A drone's landing leg swings between two upright metal cheeks, and this part hangs the pair of cheeks from the frame. Two are used for each leg, 16,000 a year in all.

The cheeks are 3 mm thick and their inner faces are 59 mm apart. Each has a reamed 6 mm hole for you, centred 5 mm below the frame plate's flat underside. From the midpoint between the cheeks, the frame offers M3 threads 11 mm to either side, reached from below through the plate.

In the worst landing the inner one of the two is pulled down with 1.1 kN, half at each cheek. The joint at the cheeks must not slip under that, and the cheeks have to stand parallel.

Square bar of 6061-T6, 10 mm a side, fits exactly: its top lies flat on the plate while its centre is 5 mm below. It is sawn, then turned at both ends. The shoulders are 59 mm apart and set the cheeks parallel.

Beyond each shoulder a spigot of 5.97 mm enters the cheek's reamed hole and takes the 550 N in shear. It stops 0.2 mm short of the cheek's outer face, so the M3 screw in its end, with a large washer under its head, clamps the cheek and can't bottom on the spigot. The washer is 9 mm across and 0.8 mm thick; without it the 5.7 mm button head would sink into the 6 mm hole and clamp nothing.

Two 3.4 mm cross holes at ±11 mm take the frame screws. They are the weak section: 550 N × 20 mm = 11 N m on the 6.6 mm of width that is left gives 100 MPa, against about 270 MPa yield.

The model, in OpenSCAD:

```openscad
// Retract bar, drawn along z from its middle. y points up, and the frame plate's underside is at y = 5.

$fn = 96;
eps = 0.01;

M3 = 3;
M3_PITCH = 0.5;
M3_CLEAR = 3.4;
CHEEK_GAP = 59;
CHEEK_T = 3;
BAR = 10;
BAR_SCREW_Y = 11;
SPIGOT_D = 6;
TAP_DEPTH = 8.5;

// A close fit in a reamed hole, and a little short of the plate, so that its screw clamps.
SPIGOT_R = SPIGOT_D / 2 - 0.015;
SPIGOT_CHAMFER = 0.3;
BAR_END = CHEEK_GAP / 2 + CHEEK_T - 0.2;

module both_ends() {
    children();
    mirror([0, 0, 1]) children();
}

module spigot() {
    rotate_extrude()
        polygon([
            [0, CHEEK_GAP / 2 - 1],
            [SPIGOT_R, CHEEK_GAP / 2 - 1],
            [SPIGOT_R, BAR_END - SPIGOT_CHAMFER],
            [SPIGOT_R - SPIGOT_CHAMFER, BAR_END],
            [0, BAR_END]
        ]);
}

// Cuts up from z = 0 and ends in the drill's point; a thread stands at its major diameter.
module tapped(size, pitch, depth) {
    r = (size - pitch) / 2;
    drill_depth = depth + 3 * pitch;
    rotate_extrude()
        polygon([
            [0, -eps],
            [size / 2, -eps],
            [size / 2, depth],
            [r, depth],
            [r, drill_depth],
            [0, drill_depth + r / tan(59)]
        ]);
}

difference() {
    union() {
        cube([BAR, BAR, CHEEK_GAP], center = true);
        both_ends() spigot();
    }
    both_ends() {
        translate([0, 0, BAR_END])
            rotate([180, 0, 0])
                tapped(M3, M3_PITCH, TAP_DEPTH);
        translate([0, 0, BAR_SCREW_Y])
            rotate([90, 0, 0])
                cylinder(d = M3_CLEAR, h = BAR + 2, center = true);
    }
}
```
